Two rod aerials stand on the robot's front hoop and need a seat there.

The hoop's top is a level tube, 26.9 in diameter. Measured along it from the point midway between the aerials, the aerials are at −40 and +40. The tube stays straight for 74 on the outer side, then bends.

Each aerial has a 27 foot with an M8 stud that reaches 9 below the seat and takes a thin nut 4 high. Its lead leaves the stud and goes into a hole in the tube straight below, whose rubber bush stands 2 above the tube, so leave room for the lead to curve and for a spanner from the front.

An aerial weighs only 55 g, but it is 134 tall, and twigs brush past it all day, wet or dry. Quantity: 40 a year.

The load is small, and the space under the seat decides the shape. I fold a bridge from 3.04 S235 sheet: a flat top, 140 × 48, with a leg turned down at each end. It is laser-cut, welded to the hoop and powder-coated.

The top stands 34 above the tube's axis, which leaves 17.5 between sheet and tube. The stud and its nut take 6 of that and the bush in the tube 2, and the other 9.5 is for the lead. Front and back are open for the spanner.

Each leg has a round seat of 27 in its end and stops 4 above the tube's axis. The shelf therefore drops on from above and sits level along the tube; its tilt about the tube and its place along it have to be set before welding, with the stud holes straight above the tube's lead holes. The legs are 48 wide, so twigs that push an aerial to and fro can't easily rock it.

At 70 from the middle, the legs stay on the straight part of the tube. Two 9 holes take the studs.

CAD program (CadQuery, mm):

```python
"""Aerial shelf."""

import cadquery as cq

T3 = 3.04
FOLD_R = 3.2
CLEAR = {3: 3.4, 4: 4.5, 5: 5.5, 6: 6.6, 8: 9, 10: 11, 12: 13.5, 16: 16.5, 20: 20.5}
HOOP_TUBE = 26.9
HOOP_TOP = 811
SHELF_Z = 845
AERIALS_X = (-312, -232)

pitch = AERIALS_X[1] - AERIALS_X[0]
length = pitch + 60
width = 48

# From the outer corner of a fold to where its radius begins.
setback = FOLD_R + T3
half = length / 2 - setback
hoop_z = T3 - (SHELF_Z - HOOP_TOP)
foot_z = hoop_z + 4

# A shelf whose two legs sit astride the hoop.
shelf = (
    cq.Workplane("XZ")
    .moveTo(-length / 2, foot_z)
    .vLineTo(-FOLD_R)
    .tangentArcPoint((setback, setback))
    .hLineTo(half)
    .tangentArcPoint((setback, -setback))
    .vLineTo(foot_z)
    .hLine(-T3)
    .vLineTo(-FOLD_R)
    .tangentArcPoint((-FOLD_R, FOLD_R))
    .hLineTo(-half)
    .tangentArcPoint((-FOLD_R, -FOLD_R))
    .vLineTo(foot_z)
    .close()
    .extrude(width / 2, both=True)
    .edges("|X")
    .edges("<Z")
    .fillet(3)
)

hoop = (
    cq.Workplane("YZ")
    .center(0, hoop_z)
    .circle((HOOP_TUBE + 0.1) / 2)
    .extrude(length, both=True)
)

aerial_holes = (
    cq.Workplane("XY")
    .pushPoints([(k * pitch / 2, 0) for k in (-1, 1)])
    .circle(CLEAR[8] / 2)
    .extrude(T3)
)

result = shelf.cut(hoop).cut(aerial_holes)
```
